The idle wheels of a toy tank are each made of two equal halves, set back to back and riveted on a hub. This is the half.

Datum: the plane where the halves meet, and the wheel's axis.
- The hub's neck is 3.6 mm in diameter. It clamps the pair between two faces, 2.2 mm each side of the datum plane.
- A rubber track, 9 mm wide and 1.85 mm thick over its tread, runs on a 21 mm drum and must not wander off.
- The next wheel, of the same size, is 25.5 mm away between centres.
- The hull is 9.5 mm from the datum plane.
- The wheel carries up to 10 N.
- From the side it should look like a light road wheel, not a blank disc.
- Number needed: 800,000 a year.

At this number the half has to come off a press, so it is a shallow drawn cup in 0.4 mm DC01 steel, tumbled and nickel-plated. Drum and flange are one piece, and two cups back to back make the groove that one drawing could not.

The flange is 24.5 mm across, which leaves 1 mm to the next wheel and stands 1.75 mm above the drum. Its inner face is 4.7 mm from the datum, so the pair gives the 9 mm track 0.2 mm each side. Corners have a 0.8 mm inside radius for the draw.

The middle rises as a cone to 2.2 mm, where the hub clamps it; the flat ring outside the cone rests on the other half. The centre hole is 3.7 mm. Six 3 mm holes on an 11 mm circle give the road-wheel look and leave 2.5 mm of metal between them.

CAD program (FreeCAD, mm):

```python
"""Small cup."""

import math

import FreeCAD as App
import Part
from FreeCAD import Vector

CUP_T, CUP_H, CUP_R = 0.4, 5.1, 0.8
SMALL_FLANGE, SMALL_DRUM, CONE_D, CONE_TOP, CONE_H = 24.5, 21, 16.4, 5.6, 2.2
WEB_HOLES, WEB_HOLE_D, WEB_HOLE_R = 6, 3, 5.5
HUB_NECK = 3.6
RIVET_PLAY = 0.1

bore = (HUB_NECK + RIVET_PLAY) / 2
drum = SMALL_DRUM / 2
rim = SMALL_FLANGE / 2

# the corners of the sheet shift sideways where the cone meets the flats
slope = math.atan2(CONE_H - CUP_T, (CONE_D - CONE_TOP) / 2)
shift = CUP_T / 2 * math.tan(slope / 2)

# corners on the inside and on the outside of the four bends
inside = [
    (CONE_TOP / 2 - shift, CONE_H - CUP_T),
    (CONE_D / 2 + shift, CUP_T),
    (drum - CUP_T, CUP_T),
    (drum, CUP_H - CUP_T),
]
outside = [
    (CONE_TOP / 2 + shift, CONE_H),
    (CONE_D / 2 - shift, 0),
    (drum, 0),
    (drum - CUP_T, CUP_H),
]

section = [
    (bore, CONE_H - CUP_T),
    inside[0],
    outside[1],
    outside[2],
    inside[3],
    (rim, CUP_H - CUP_T),
    (rim, CUP_H),
    outside[3],
    inside[2],
    inside[1],
    outside[0],
    (bore, CONE_H),
]
radii = {}
for corners, radius in ((inside, CUP_R), (outside, CUP_R + CUP_T)):
    for corner in corners:
        radii[corner] = radius

# each corner as one sharp point, or as start, middle and end of its arc
points = [Vector(x, 0, z) for x, z in section]
bends = []
for i, corner in enumerate(section):
    p = points[i]
    if corner not in radii:
        bends.append([p])
        continue
    radius = radii[corner]
    back = (points[i - 1] - p).normalize()
    ahead = (points[(i + 1) % len(points)] - p).normalize()
    half = back.getAngle(ahead) / 2
    length = radius / math.tan(half)
    middle = (back + ahead).normalize() * (radius / math.sin(half) - radius)
    bends.append([p + back * length, p + middle, p + ahead * length])

edges = []
for i, bend in enumerate(bends):
    edges.append(Part.LineSegment(bends[i - 1][-1], bend[0]).toShape())
    if len(bend) == 3:
        edges.append(Part.Arc(*bend).toShape())
face = Part.Face(Part.Wire(edges))

web_holes = []
for i in range(WEB_HOLES):
    angle = 2 * math.pi * i / WEB_HOLES
    center = Vector(WEB_HOLE_R * math.cos(angle), WEB_HOLE_R * math.sin(angle), 0)
    web_holes.append(Part.makeCylinder(WEB_HOLE_D / 2, CUP_H, center))

cup = face.revolve(Vector(0, 0, 0), Vector(0, 0, 1), 360)
result = cup.cut(web_holes)
Part.show(result)
```
